An intake roller sweeps leaves into a pool skimmer, and this shaft carries and drives it. Along the axis from the roller's middle, port positive: paddle segments fill -110 to 110 mm; bushes that turn with the shaft reach out to -123 and 123 mm; a 6 mm wide gear sits from 123 to 129 mm and brings in the torque. All have hexagon bores 6.55 mm across flats, and must slide on from the ends and stay there. The hull's walls stand 139 mm to each side, but the roller is drawn out forward with its basket, between guide plates that stand in to 133.3 mm on each side. A jam gives 0.49 N m, or 16 N at a paddle's edge. The shaft is always wet with chlorinated water. Build rate is 20,000 a year.

Every piece on the shaft has a hexagon bore, so bright hexagon bar does the driving with no keys or flats to cut. I take 6.35 mm across flats, which leaves 0.2 mm of play, in 316 stainless for the chlorinated water.

In a jam the torsion is 490 / (0.188 x 6.35³) = 10 MPa. With 16 N in the middle of a 240 mm span, bending is 960 / 26.6 = 36 MPa. Both are low.

The bar is sawn to 257.5 mm, from -125.5 to 132 mm, and its ends are turned. A 45° lead-in down to 5.6 mm helps the pieces on. One groove at each end, 4 mm in diameter and 0.9 mm wide, takes a DIN 6799 clip. The grooves start at -123 and 129 mm, outside the last piece on each side, so no torque passes through the thin section.

The part in build123d (millimetres):

```python
"""Roller shaft."""

from build123d import *

END_PLAY = 0.5
BASKET_X = 121
SHAFT_AF = 6.35
SHAFT_ENDS = (-125.5, 132)
BUSH_FLANGE = 1.5
SHAFT_TIP = 5.6
CLIP_D = 4
CLIP_GROOVE = 0.9
GEAR_W = 6
GEAR_X = BASKET_X + END_PLAY + BUSH_FLANGE


def hexagon(play=0):
    with BuildSketch() as bore:
        RegularPolygon((SHAFT_AF + play) / 2, 6, major_radius=False)
    return bore.sketch


def clip_places():
    return -GEAR_X - CLIP_GROOVE, GEAR_X + GEAR_W


with BuildPart() as shaft:
    extrude(Pos(0, 0, SHAFT_ENDS[0]) * hexagon(), amount=SHAFT_ENDS[1] - SHAFT_ENDS[0])
    with BuildSketch(Plane.XZ):  # lead-ins and the clips' grooves
        for end, way in zip(SHAFT_ENDS, (-1, 1)):
            Polygon(*[(SHAFT_TIP / 2, end), (SHAFT_TIP / 2 + 2, end - way * 2), (SHAFT_TIP / 2 + 2, end)][::way], align=None)
        for z in clip_places():
            with Locations((CLIP_D / 2, z)):
                Rectangle(3, CLIP_GROOVE, align=Align.MIN)
    revolve(axis=Axis.Z, mode=Mode.SUBTRACT)

result = shaft.part
```
